- Closes the lidar slot of a mobile robot behind the sensor, against dust and fingers.
- Datum: the lidar's axis, y ahead.
- The slot is 59.5 high, between a sheet floor and a sheet roof. Its openings in the body's flanks end at (±230, −150).
- Lidar: housing up to 52 square. It must see at least 220 degrees, and light thrown back by this wall must not disturb it.
- Floor: threaded M3 inserts at (±52.2, −60.6) and (±190.8, −140.6), reached from above, behind the roof's rear edge, before the frame of the robot's deck is fitted over them.
- Floor and roof are welded, and may stand a little out of parallel. The wall goes in from behind and has to come out again.
- No load but a hand's push. 300 a year.

The inserts and the flanks' openings step back towards the sides, so the wall has to as well. A straight wall 36.5 behind the lidar's axis would also leave it only about 198 of the 220 degrees. I bend a V from one sheet: a flat nose 63 wide, 36.5 behind the lidar's axis, and two wings swept back by 30 degrees. The nose clears the housing by 10.5. The wings are 226 long and end at the flanks' openings, which leaves a view of about 246 degrees.

The material is S235, 1.5 mm, laser cut and bent. Matt black powder keeps the returned light weak.

The wall is 58.5 high, 1 less than the slot, so it slides in between welded sheets that aren't quite parallel. Each wing has a foot bent back along its lower edge, 16 deep, with two 3.4 holes; the screws thus lie behind the wall, out of sight of the lidar. The feet are bent before the nose, while the sheet is still flat.

The sheet alone keeps out fingers but not dust: it leaves a gap of 1 along its top, 1.3 between each end and the flank's sheet, and four bend reliefs of 1.5 x 4.5. So once the wall is screwed down, I close all of these from behind with black cloth tape 25 wide. Along the top, 12.5 of it sticks to the wall, 2.5 crosses the gap and the roof's edge, and 10 is folded down onto the roof's upper side, since the edge alone is too narrow to hold it. The tape peels off when the wall has to come out, and is replaced when it goes back.

CAD program (build123d, mm):

```python
"""V wall. The lidar's axis stands at x = 0, y = 300 here, and z counts from the slot's floor. Tape closes its gaps and reliefs from behind."""

from build123d import *

SIDES = (-1, 1)
UP = (Align.CENTER, Align.CENTER, Align.MIN)
SKIN = 1.5  # sheet thickness
CLEAR = {2.5: 2.7, 3: 3.4, 4: 4.5, 5: 5.5, 6: 6.6}  # clearance holes
SLOT_LOW = 157
SLOT_HIGH = 216.5
V_NOSE_Y, V_NOSE_W, V_SWEEP, V_WING = 263.5, 63, 30, 226
V_FOOT, V_FOOT_FROM, V_FOOT_TO, V_SCREWS, V_SCREW_BACK, V_GAP = 16, 15, 205, (30, 190), 10.5, 1


def mirrored(half):
    """The corners of the right half, and after them those of the left."""
    return [*half, *[(-x, y) for x, y in half[::-1]]]


def bent_section(line, t, plane):
    """Section of a bent sheet that lies to the right of line; each bend has one thickness as its inside radius."""
    ways = [(Vector(b) - Vector(a)).normalized() for a, b in zip(line, line[1:])]
    rights = [Vector(w.Y, -w.X) for w in ways]
    back = [Vector(p) + (a + b) * t / (1 + a.dot(b)) for p, a, b in zip(line, [rights[0], *rights], [*rights, rights[-1]])]
    with BuildSketch(plane) as section:
        Polygon(*[(p.X, p.Y) for p in back], *line[::-1], align=None)
        for k, (a, b) in enumerate(zip(ways, ways[1:]), 1):
            inside, outside = (line[k], back[k]) if a.cross(b).Z > 0 else (back[k], line[k])
            fillet(section.vertices().sort_by_distance(outside)[0], 2 * t)
            fillet(section.vertices().sort_by_distance(inside)[0], t)
    return section.sketch


def wing(side):
    """On the V-wall's face: x runs out along a wing and y forward; the left wing's x counts negative."""
    return Pos(side * V_NOSE_W / 2, V_NOSE_Y) * Rot(0, 0, -side * V_SWEEP)


V_HOLES = [tuple((wing(s) * Pos(s * along, -V_SCREW_BACK)).position)[:2] for s in SIDES for along in V_SCREWS]

tip = (wing(1) * Pos(V_WING, 0)).position
with BuildPart() as wall:
    extrude(bent_section(mirrored([(V_NOSE_W / 2, V_NOSE_Y), (tip.X, tip.Y)])[2:] + [(V_NOSE_W / 2, V_NOSE_Y), (tip.X, tip.Y)], SKIN, Plane.XY), SLOT_HIGH - SLOT_LOW - V_GAP)
    for s in SIDES:  # a foot bent back from each wing, between two reliefs
        middle = wing(s) * Pos(s * (V_FOOT_FROM + V_FOOT_TO) / 2, 0)
        with Locations(middle):
            Box(V_FOOT_TO - V_FOOT_FROM + 2 * SKIN, 4 * SKIN, 3 * SKIN, align=UP, mode=Mode.SUBTRACT)
        across = Plane(middle * Plane.YZ.location)
        extrude(bent_section([(0, 3 * SKIN), (0, 0), (-V_FOOT, 0)], SKIN, across), (V_FOOT_TO - V_FOOT_FROM) / 2, both=True)
    with Locations(*V_HOLES):
        Hole(CLEAR[3] / 2)

result = wall.part
```
